- Joins a robot's gripper to its turning wrist. Positions are from the wrist's face, outward.
- Wrist: ISO 9409-1-50-4-M6, so four M6 threads on a 50 mm circle and a 31.5 mm pilot, 3.5 mm deep.
- Gripper: two flat parallel plates, 13 mm apart inside, their rear edges at 10. On each side of the axis, 32 mm out, an M5 screw at 16 and an 8 mm dowel at 27 cross both plates.
- Each plate is open within 23 mm of the axis.
- A 3.5 mm cable passes along the axis.
- Load: 25 kg held 496 mm out, in any direction as the wrist turns; 530 N there when the elbow drive peaks.
- Rain and dirt.
- One per robot, 60 a year.

I turn a disc 82 mm across and 10 thick, with a spigot for the wrist's pilot, and mill two lugs from the same piece. Each lug is 13 mm thick, fills the gap between the plates, and runs from 23 to 41 mm off the axis and 24 mm beyond the disc. The plates' rear edges rest on the disc.

The worst load is across the plates, where the lugs bend the thin way. At the dowel's hole each has 10 mm of width left, so both together have a section modulus of 563 mm³. If they took all of it, 25 kg would give about 200 MPa there, and the elbow's peak about 440. That is too much for 6061 at 240, so the part is 7075, near 500.

The dowels carry the load in the plates' own plane, and the screws only clamp. Four 6.6 mm holes take the wrist's screws, and a 12 mm bore lets the cable through.

The model, in OpenSCAD:

```openscad
/* Grip flange. z runs outward along the axis, and the wrist's face is at z = 11, so each z is 11 more than the brief's position. */

$fn = 96;

LEAD_IN = 0.5;  // chamfer on shaft ends, spigots and seats
SLIP = 0.04;
CLEAR_5 = 5.5;  // ISO 273 medium
CLEAR_6 = 6.6;
WRIST_SCREWS = 50;  // ISO 9409-1-50-4-M6
WRIST_PILOT = 31.5;
WRIST_FACE = 11;
FRAME_GAP = 6.5;
LUG_BOLT = [27, 32];  // z, x
LUG_DOWEL = [38, 32];
FLANGE_FACE = WRIST_FACE + 10;
FLANGE_END = 45;
WAY = 23;
FLANGE_D = 82;
BORE = 12;
eps = 0.01;

// The turned piece, with a lead-in on its outer corners and on the bore's mouth.
module turned() {
    start = WRIST_FACE - 3;
    pilot = (WRIST_PILOT - SLIP) / 2;
    rim = FLANGE_D / 2;
    bore = BORE / 2;
    rotate_extrude($fn = 192)
        polygon([
            [bore + LEAD_IN, start],
            [pilot - LEAD_IN, start],
            [pilot, start + LEAD_IN],
            [pilot, WRIST_FACE],
            [rim - LEAD_IN, WRIST_FACE],
            [rim, WRIST_FACE + LEAD_IN],
            [rim, FLANGE_END - LEAD_IN],
            [rim - LEAD_IN, FLANGE_END],
            [bore, FLANGE_END],
            [bore, start + LEAD_IN]
        ]);
}

// All that is above the flange's face, but for the two lugs.
module around_lugs() {
    translate([0, 0, FLANGE_FACE])
        linear_extrude(FLANGE_END - FLANGE_FACE + eps)
            difference() {
                square(90, center = true);
                for (side = [0, 180])
                    rotate(side)
                        translate([WAY, -FRAME_GAP])
                            square([45 - WAY + 1, 2 * FRAME_GAP]);
            }
}

// A hole across each lug.
module lug_holes(d, spot) {
    for (side = [-1, 1])
        translate([side * spot[1], 0, spot[0]])
            rotate([90, 0, 0])
                cylinder(d = d, h = 2 * (FRAME_GAP + eps), center = true);
}

difference() {
    turned();
    around_lugs();
    for (k = [0:3])
        rotate(45 + 90 * k)
            translate([WRIST_SCREWS / 2, 0, WRIST_FACE - eps])
                cylinder(d = CLEAR_6, h = FLANGE_FACE - WRIST_FACE + 2 * eps);
    lug_holes(CLEAR_5, LUG_BOLT);
    lug_holes(8, LUG_DOWEL);
}
```
